If the controller fails, a welding robot's elbow must be caught at each end of its travel. This part stands in a boss on the aluminium elbow housing, 78 mm from the pivot, and an ear on the arm runs against it through a polyurethane sleeve with a 3 mm wall. The drive can push with 610 N m, or 7.8 kN here. Measured from the boss's face, the ear covers 10 to 31 mm, where the free room ends; the boss is 38 mm deep, and part and sleeve together may be 22 mm across. A run-in at full speed may spoil the part but must not break it off, and it has to be replaceable. Yearly need: 600.

It should stand the drive's push and, in a real crash, bend before anything snaps. That calls for a tough steel without a hard skin, so I turn it from quenched and tempered 42CrMo4 and only blacken it.

The pin stands 29 mm out of the boss, 2 mm short of the end of the room. The ear then bears on the sleeve from 10 to 28 mm, on average 19 mm out. At the boss's face 7.8 kN x 19 mm = 148 N m. A 14 mm pin sees 550 MPa there, below the 750 MPa or so at which the tempered bar yields. A 12 mm pin would see 870 MPa and bend under the motor alone. With its sleeve, the 14 mm pin is 20 mm across and fits.

It is pressed 26 mm deep, nearly two diameters, so the aluminium shares the moment over a good length. From 4 mm outside the boss it is 0.2 mm thinner, clear of the press fit. Both ends are chamfered by 1 mm. To renew the pin, a puller grips the length that stands out.

CAD program (FreeCAD, mm):

```python
"""J3 stop pin."""

import FreeCAD as App
import Part
from FreeCAD import Vector


def tube(bore, d, low, high, edge=0.5):
    """The profile of a plain ring with broken outer edges."""
    return [(bore / 2, low), (d / 2 - edge, low), (d / 2, low + edge), (d / 2, high - edge), (d / 2 - edge, high), (bore / 2, high)]


class StopPin:
    """A pin of tough steel in a polyurethane sleeve. It bears its drive's peak torque; a run-in at full speed and load bends it, and it is renewed."""

    def __init__(self, d, seated, free):
        self.d = d
        self.seated = seated
        self.free = free


J3_PIN = StopPin(14, 26, 29)


def stop_pin_profile(pin):
    """The mouth of its seat is z = 0; beyond it, the pin is eased off the fit."""
    return tube(0, pin.d, -pin.seated, 4, 1)[:4] + tube(0, pin.d - 0.2, 4, pin.free, 1)[2:]


profile = [Vector(r, 0, z) for r, z in stop_pin_profile(J3_PIN)]
centre = Vector(0, 0, 0)
axis = Vector(0, 0, 1)

face = Part.Face(Part.makePolygon(profile + profile[:1]))
result = face.revolve(centre, axis, 360)
Part.show(result)
```
